Side wall of an arc chute in an indoor 480 V switch. Two stand face to face in each of three poles, the blade between them. Sizes in mm from the deck's front at the middle of the fixed contact; "up" is away from the blade's pivot.

- Deck: 4.5 thick, with a window 18.6 high and 28.8 wide. The contact in it is 18 high and 25 wide.
- Between the two parts: five steel plates, 1.5 thick, 25.4 wide and 26 high, centred 6 up. Their rear faces are 33, 40, 47, 54 and 61 in front of the deck. Each has a tab 12 high per side, to be spread behind this part.
- Cover roof: 82.5 in front of the deck.
- Room: chamber walls 15 from the blade's centre plane; free from 25 below to 35 above.
- It must insulate and survive repeated short arcs.
- 18,000 a year.

Vulcanised fibre insulates, does not melt in a short arc and punches cleanly, so the cheek is one flat piece. It has no left or right hand, and the same part serves both sides.

Its thickness comes from the window: half of 28.8 less half of 25 leaves 1.9 mm beside the contact, and 1.5 mm fits with 0.2 mm on each face.

A tenon 18 mm high and 4.5 mm deep stands in the window, beside the contact. The shoulders above and below it rest on the deck. The cheek reaches 82.3 mm forward, 0.2 mm short of the cover's roof, so the closed cover keeps the chute in place without screws.

It runs from 13 mm below the contact's middle to 19 mm above, which covers the contact and the full height of the plates. Five slots of 12.2 x 1.6 mm take the tabs. The spread tabs bear on the fibre above and below each slot.

CAD program (CadQuery, mm):

```python
"""Arc cheek. Its tenon stands in the deck's window, and the cover holds it down.

X points forward, with the deck's front at X = 25; Y points up from the middle of the fixed contact.
"""

import cadquery as cq

PIVOT = (51, 339)
DECK = 25
DECK_T = 4.5
COVER_TOP = 110
COVER_T = 2.5
CLIP_L = 18
FIXED_Z = PIVOT[1] + 54
ARC_T = 1.5
ARC_TAB = 12
ARC_Z = 399
ARC_XS = [58 + 7 * i for i in range(5)]

tenon = CLIP_L / 2
top = COVER_TOP - COVER_T - 0.2

cheek = (
    cq.Workplane("XY")
    .polyline(
        [
            (DECK - DECK_T, -tenon),
            (DECK, -tenon),
            (DECK, -tenon - 4),
            (top, -tenon - 4),
            (top, tenon + 10),
            (DECK, tenon + 10),
            (DECK, tenon),
            (DECK - DECK_T, tenon),
        ]
    )
    .close()
    .extrude(ARC_T / 2, both=True)
)

slots = (
    cq.Workplane("XY")
    .pushPoints([(x + ARC_T / 2, ARC_Z - FIXED_Z) for x in ARC_XS])
    .rect(ARC_T + 0.1, ARC_TAB + 0.2)
    .extrude(ARC_T, both=True)
)

result = cheek.cut(slots)
```
